A monitor arm's bearing block has to be fixed to the front of a cart's column, which is 72 mm wide. Heights count from the block's top edge, widths from the column's centreline. The block is 46 mm wide and 34 mm high, and its back must stand 10 mm ahead of the column. It has two M8 threads, 17 mm deep, 12 mm to each side and 13 mm down. The column has two slots, 14 mm to each side, whose M6 nuts can sit at any height; a cable grommet begins 83 mm down, and a strip that covers both slots begins 65 mm up. The arm weighs on the joint with 45 N m, forward or, when swung out, sideways. The surface is wiped with disinfectant. Fifty a year are needed.

The block's screws have to enter from behind, where the column will lie, so the plate is fixed to the block first and then to the column. It is milled from 12 mm 6061, tumbled and powder-coated. The middle 46 mm of the groove, where the block sits, is masked: a coat of up to 0.1 mm on each flank would take up its 0.2 mm of play.

From the back, 15 mm counterbores 5 mm deep sink the M8 button heads, 4.4 mm high, below the column's face; cap heads, at 8 mm, would stand out. In front, a groove 2 mm deep and 34.2 mm high locates the block and keeps it from turning. That leaves 5 mm of metal under each head, and the block's back 10 mm ahead of the column.

Four M6 screws hold the plate, 26 mm above and 62 mm below the datum. Under 45 N m it rocks on its lower end, 82 mm down, and the upper pair, 108 mm higher, take about 210 N each. With the arm out sideways, the 88 mm between the rows keeps the shear to about 240 N a screw.

The part in CadQuery (millimetres):

```python
"""Monitor plate."""

import cadquery as cq

CLEAR = {3: 3.4, 4: 4.5, 5: 5.5, 6: 6.6, 8: 9}
SLOT_Y = 14
SOCKET_H = 34
PLATE_T = 12
PLATE_W = 60
PLATE_GROOVE = 2
LUG_SCREW = (12, -13)
LUG_COUNTERBORE = (15, 5)
MONITOR_PLATE = (-82, 64)
PLATE_SCREW_Z = (-62, 26)

bottom, top = MONITOR_PLATE
lug_screws = [(side * LUG_SCREW[0], LUG_SCREW[1]) for side in (-1, 1)]
plate_screws = [(side * SLOT_Y, z) for z in PLATE_SCREW_Z for side in (-1, 1)]

lug_groove = (
    cq.Workplane("YZ", origin=(-PLATE_T, 0, -SOCKET_H / 2))
    .rect(PLATE_W + 16, SOCKET_H + 0.2)
    .extrude(PLATE_GROOVE)
)

result = (
    cq.Workplane("YZ", origin=(0, 0, (bottom + top) / 2))
    .rect(PLATE_W, top - bottom)
    .extrude(-PLATE_T)
    .edges("|X")
    .fillet(4)
    .cut(lug_groove)
    .faces(">X")
    .workplane(origin=(0, 0, 0))
    .pushPoints(lug_screws)
    .cboreHole(CLEAR[8], *LUG_COUNTERBORE)
    .pushPoints(plate_screws)
    .hole(CLEAR[6])
)
```
